- Steers and supports a sliding door bolt inside a switch cubicle, and stops the door's pawl when it drops.
- Datum: x and z from the bolt's centre, y back from the outer face of the cubicle's front.
- Bolt: 4 mm wide, 20 mm high. It slides along y and tilts by up to 4.3° in the upright plane. Support it at y = 120.
- Pawl: 4 mm thick, in the bolt's plane. Dropped, it must come to rest at z = 25 above the support.
- Mounting surface: the back of the 2 mm steel front, free to the left of x = -57. From there to x = -14 a door stop stands 22 mm deep.
- Worst load: someone pulls the locked door with 250 N, and the bolt presses down on its support with about 134 N.
- Dry interior.
- 120 pieces a year.

The bolt needs support 120 mm behind a front that is free only well to one side. A strip of 3 mm S235, 50 mm high and bent twice, bridges both distances. A 30 mm foot is welded to the front, a web runs back 4.8 mm clear of the door stop, and an arm crosses the bolt's path.

The slot is 4.6 x 20.6 mm, which leaves 0.3 mm all round. In sheet only 3 mm thick that is enough for the bolt to tilt by 4.3° without jamming.

The load acts 63 mm to the side of the web and twists it: 3 x 134 x 63 / (50 x 3²) = 56 N/mm². It also acts 116.5 mm behind the middle of the foot, and twists that harder, beside the bend: 3 x 134 x 116.5 / (50 x 3²) = 104 N/mm². S235 yields in shear at about 136 N/mm², so the guide holds with a margin of 1.3. In 2 mm sheet the foot would see 235 N/mm², and yield.

The 50 mm height puts the arm's upper edge at z = 25, where the falling pawl lands, so no separate stop is needed.

CAD program (FreeCAD, mm):

```python
"""Interlock guide."""

import FreeCAD as App
import Part
from FreeCAD import Vector
from math import cos, radians, sin

ROD_W = 20
ROD_T = 4
ROD_GUIDE = (ROD_W + 0.6, ROD_T + 0.6)
PANEL_T = 2
BRACKET_T = 3
BOLT_GUIDE_Y = 120
GUIDE_H = 50
GUIDE_WEB = -63


def polar(r, angle, centre):
    return centre + Vector(r * cos(radians(angle)), r * sin(radians(angle)), 0)


def arc(centre, r, start, end):
    points = [polar(r, angle, centre) for angle in (start, (start + end) / 2, end)]
    return Part.Arc(*points).toShape()


def line(a, b):
    return Part.LineSegment(a, b).toShape()


def interlock_bracket(height, guide_y, end):
    """It stands behind the front, beside the door stop; x is 0 on the bolt."""
    t = BRACKET_T
    inner, outer = t, 2 * t  # bend radii
    z = -height / 2
    start = GUIDE_WEB - 30
    foot = PANEL_T + t / 2
    low = Vector(GUIDE_WEB - inner - t / 2, foot + inner + t / 2, z)
    high = Vector(GUIDE_WEB + inner + t / 2, guide_y - inner - t / 2, z)

    edges = [
        line(Vector(start, foot - t / 2, z), polar(outer, -90, low)),
        arc(low, outer, -90, 0),
        line(polar(outer, 0, low), polar(inner, 180, high)),
        arc(high, inner, 180, 90),
        line(polar(inner, 90, high), Vector(end, guide_y - t / 2, z)),
        line(Vector(end, guide_y - t / 2, z), Vector(end, guide_y + t / 2, z)),
        line(Vector(end, guide_y + t / 2, z), polar(outer, 90, high)),
        arc(high, outer, 90, 180),
        line(polar(outer, 180, high), polar(inner, 0, low)),
        arc(low, inner, 0, -90),
        line(polar(inner, -90, low), Vector(start, foot + t / 2, z)),
        line(Vector(start, foot + t / 2, z), Vector(start, foot - t / 2, z)),
    ]
    return Part.Face(Part.Wire(edges)).extrude(Vector(0, 0, height))


bracket = interlock_bracket(GUIDE_H, BOLT_GUIDE_Y, 15)

height, width = ROD_GUIDE
window = Part.makeBox(width, 4 * BRACKET_T, height,
                      Vector(-width / 2, BOLT_GUIDE_Y - 2 * BRACKET_T, -height / 2))

result = bracket.cut(window)
Part.show(result)
```
